- Carries the lift motor at the top of a robot's column and lets its belt be tensioned.
- Datum: motor axis, on the column head's top face; y points away from the lift screw, whose axis is at y -67.5.
- Motor: 60 mm square flange, 6.5 mm thick, 50 mm pilot, four M4 clearance holes on a 70 mm circle at 45°. It hangs below through an opening 62 mm wide and 64 mm long. Its screws come from below.
- The head has M4 threads at x ±42, y -20 and 8 mm.
- The belt needs 1.5 mm of adjustment each way along y. It runs about 16 mm above the datum and pulls with up to 80 N from the motor's torque, besides its tension.
- The column's wall is a circle of 82 mm radius about y -40.5. The screw's pulley and bearing plate end at y -49.5.
- The motor weighs 1.4 kg.
- 200 a year.

The plate has to bridge the opening, so it is 100 mm wide and rests on the head at both sides. I laser-cut it from 6 mm 6061-T6. The M4x12 motor screws pass 6.5 mm of flange and then have 5.5 mm of thread, which a thinner plate could not give.

A 50.3 mm hole takes the motor's pilot. The four screws to the head go through 4.5 mm slots that allow 1.5 mm each way along y. To tension the belt, the fitter slides the motor back and tightens them from above.

At the back the plate narrows from 100 to 62 mm. A square corner would lie 88 mm from the column's centre and hit the wall at 82 mm; the tapered one stays inside, even with the slots at their end. The holes are finished and tapped in a jig.

The part in FreeCAD (millimetres):

```python
"""Servo plate."""

import math
import FreeCAD as App
import Part
from FreeCAD import Vector

UP = Vector(0, 0, 1)


def grid(xs, ys):
    return [(x, y) for x in xs for y in ys]


def both(v):
    return (-v, v)


def polar(r, angle):
    return (r * math.cos(math.radians(angle)), r * math.sin(math.radians(angle)))


def circle(pcd, count, start=0):
    return [polar(pcd / 2, start + 360 * k / count) for k in range(count)]


CLEAR = {2.5: 2.9, 3: 3.4, 4: 4.5, 5: 5.5, 6: 6.6, 8: 9}
SERVO_PILOT = 50
SERVO_PLATE_T = 6
TAKE_UP = 1.5
SERVO_SCREWS, SERVO_PLATE_SCREWS = circle(70, 4, 45), grid(both(42), (-20, 8))


def prism(corners, height):
    """An outline of (x, y, radius), drawn out along UP."""
    points = [Vector(x, y, 0) for x, y, r in corners]
    solid = Part.Face(Part.makePolygon(points + points[:1])).extrude(UP * height)
    for x, y, r in corners:
        middle = Vector(x, y, height / 2)
        edges = [e for e in solid.Edges if e.CenterOfMass.distanceToPoint(middle) < 0.001]
        solid = solid.makeFillet(r, edges)
    return solid


def holes(places, d, depth):
    return [Part.makeCylinder(d / 2, depth, Vector(x, y, 0)) for x, y in places]


def slots(places, d, depth, turn=0):
    """Holes that are drawn out along x, or turned from it, for the belt's take-up."""
    r = d / 2
    a, b = Vector(-TAKE_UP, -r, 0), Vector(TAKE_UP, -r, 0)
    c, e = Vector(TAKE_UP, r, 0), Vector(-TAKE_UP, r, 0)
    outline = Part.Wire([
        Part.LineSegment(a, b).toShape(),
        Part.Arc(b, Vector(TAKE_UP + r, 0, 0), c).toShape(),
        Part.LineSegment(c, e).toShape(),
        Part.Arc(e, Vector(-TAKE_UP - r, 0, 0), a).toShape(),
    ])
    slot = Part.Face(outline).extrude(UP * depth)
    slot.rotate(Vector(0, 0, 0), UP, turn)
    return [slot.translated(Vector(x, y, 0)) for x, y in places]


half = [(50, -32, 4), (50, 16, 4), (31, 32, 4)]
plate = prism(half + [(-x, y, r) for x, y, r in half[::-1]], SERVO_PLATE_T)
plate = plate.cut(Part.makeCylinder((SERVO_PILOT + 0.3) / 2, SERVO_PLATE_T))
plate = plate.cut(holes(SERVO_SCREWS, 4, SERVO_PLATE_T))
plate = plate.cut(slots(SERVO_PLATE_SCREWS, CLEAR[4], SERVO_PLATE_T, 90))

result = plate
Part.show(result)
```
